Design the upper deck that carries 1 kg of instruments on the quadcopter; at full thrust they press with 26 N. Datum: centre of the four rotors, x right, y back, mm. Frame pins, 10.5 across, rise 1.5 into it at (±50, ±215) and (±50, ±245). M3 threads meet it at (±64.5, ±138), (0, ±230) and (0, ±260). Fittings on top take 2.9 screws from below at (-66, 15), (-44, 10), (38, -55), (60, -55), (66, -27.5), (66, -2.5) and (31.6, -227.3). A thin lead drops at (-62, 6). The autopilot's sockets lie below, x ±19, y -26 to -3, and must stay reachable. The particle monitor, y 33 to 88, has 6 mm pegs at (±20, 65.5) and a 20 mm strap at x -5. The power pack, x ±30, has a 15 mm strap at y 100. Ties 3.6 wide hold a hose at x -67, y -34 and -49. Outdoor use; ten a year.

Every interface is a hole or slot through a flat plate, so I laser-cut it from 3 mm plywood and paint it against damp.

The size follows from the outermost holes: 146 x 534 mm leaves 7 mm from their centres to the edges. The frame pins get 11 mm holes and locate the deck; eight 3.4 mm holes take the M3 screws.

A 44 mm square hatch opens over the autopilot's sockets. It is also the weak place. With 26 N at the middle of the 276 mm between the inner supports, the moment is 26 x 276 / 4 = 1,790 N mm. About 99 mm of width is left there, giving 12 MPa, which is modest for plywood as long as its face grain runs along the deck. So I cut it that way: with the grain across, only the 1 mm core of a three-ply sheet would carry the load, at 1,790 / (99 x 1² / 6) = 108 MPa, about what breaks birch.

The monitor's pegs drop into 6.6 mm holes, so it lifts straight out once its strap, hose and leads are off. Strap slots are 4 mm wide with round ends. The tie slots sit at x -61, so each tie passes round the deck's edge and over the hose.

The model, in OpenSCAD:

```openscad
// Deck, its underside on z = 0. Once the air dryer, held by hook-and-loop on top of its front end, is peeled off, it lifts on eight screws with all that it carries; its leads unplug through the hatch.

$fn = 96;

MOTOR_Y = 245;
SPAR_X = 50;
SHEET = 3;
DECK_W = 146;
DECK_L = 534;
DECK_R = 5;
M3_CLEAR = 3.4;
STANDOFF_Y = 15;
STRAP_W = 20;
STRAP_SLOT = 4;
TIE_SLOT = [7.6, 3];
TEE_PIN_PITCH = 30;
TEE_PIN_HOLE = 11;
CLAMP_Y = 138;
CLAMP_BOLT_X = 14.5;
HATCH = [44, 44];  // over the autopilot's sockets
HATCH_Y = -20;
GPS_AT = [49, -55];
STAND_SCREW = 11;
HOLDER_AT = [66, -15];
HOLDER_SCREW = 12.5;
INLET_AT = [-67, -2];
STAY_OFF = [5, 8];
STAY_HOLE_D = 8;
STAY_AT = INLET_AT + STAY_OFF;
MAST_FOOT_SCREWS = [[-4, 9], [18, 4]];
TIE_Y = [-34, -49];
TIE_SLOT_X = -61;
BARB_L = 8;
SPLITTER_AT = [20, -184];
SPLITTER_OUT = 10;
SPLITTER_TURN = -75;
SPLITTER_DIP = 22;
SNAP_AT = 21.3;
BOX = [150, 74, 45];
BOX_BACK = 88;
LID_T = 10;
BOX_STRAP_X = -5;
PEG_X = 20;
PEG_D = 6;
PACK = [60, 46, 74];
PACK_STRAP_W = 15;
PACK_STRAP_Y = 100;

// Four places, mirrored in both axes.
function both(x, y) = [for (b = [-1, 1], a = [-1, 1]) [a * x, b * y]];

CLAMP_TOPS = both(SPAR_X + CLAMP_BOLT_X, CLAMP_Y);
STANDOFFS = [for (b = [-1, 1], s = [-1, 1]) [0, b * MOTOR_Y + s * STANDOFF_Y]];
TEE_PINS = concat(both(SPAR_X, MOTOR_Y), both(SPAR_X, MOTOR_Y - TEE_PIN_PITCH));
BOX_FRONT = BOX_BACK - BOX[2] - LID_T;
SHORT_HOSE = 2 * BARB_L + 1;
SNAP_REACH = (SPLITTER_OUT + SHORT_HOSE + SNAP_AT) * cos(SPLITTER_DIP);
SNAP_XY = SPLITTER_AT + SNAP_REACH * [cos(SPLITTER_TURN), sin(SPLITTER_TURN)];
FITTING_SCREWS = concat(
    [for (p = MAST_FOOT_SCREWS) STAY_AT + p],
    [for (s = [-1, 1]) GPS_AT + [s * STAND_SCREW, 0]],
    [for (s = [-1, 1]) HOLDER_AT + [0, s * HOLDER_SCREW]],
    [SNAP_XY]
);

module rounded_rectangle(size, r) {
    offset(r = r)
        square([size[0] - 2 * r, size[1] - 2 * r], center = true);
}

module holes(places, d) {
    for (p = places)
        translate(p)
            circle(d = d);
}

// Slot along x, its end arcs centred `pitch` apart.
module slot(pitch, width) {
    hull()
        for (s = [-1, 1])
            translate([s * pitch / 2, 0])
                circle(d = width);
}

// Outline, with the holes for the frame pins and for the four M3 screws at x = 0.
module plate_sketch() {
    difference() {
        rounded_rectangle([DECK_W, DECK_L], DECK_R);
        holes(TEE_PINS, TEE_PIN_HOLE);
        holes(STANDOFFS, M3_CLEAR);
    }
}

linear_extrude(SHEET)
    difference() {
        plate_sketch();
        holes(concat(FITTING_SCREWS, CLAMP_TOPS), M3_CLEAR);
        holes([STAY_AT + [1, 0]], STAY_HOLE_D);
        translate([0, HATCH_Y])
            rounded_rectangle(HATCH, 6);
        holes([for (s = [-1, 1]) [s * PEG_X, BOX_BACK - BOX[2] / 2]], PEG_D + 0.6);
        for (y = [BOX_FRONT - STRAP_SLOT / 2, BOX_BACK + STRAP_SLOT / 2])
            translate([BOX_STRAP_X, y])
                slot(STRAP_W, STRAP_SLOT);
        for (s = [-1, 1])
            translate([s * (PACK[0] + STRAP_SLOT) / 2, PACK_STRAP_Y])
                rotate(90)
                    slot(PACK_STRAP_W, STRAP_SLOT);
        for (y = TIE_Y)
            translate([TIE_SLOT_X, y])
                rotate(90)
                    slot(TIE_SLOT[0] - TIE_SLOT[1], TIE_SLOT[1]);
    }
```
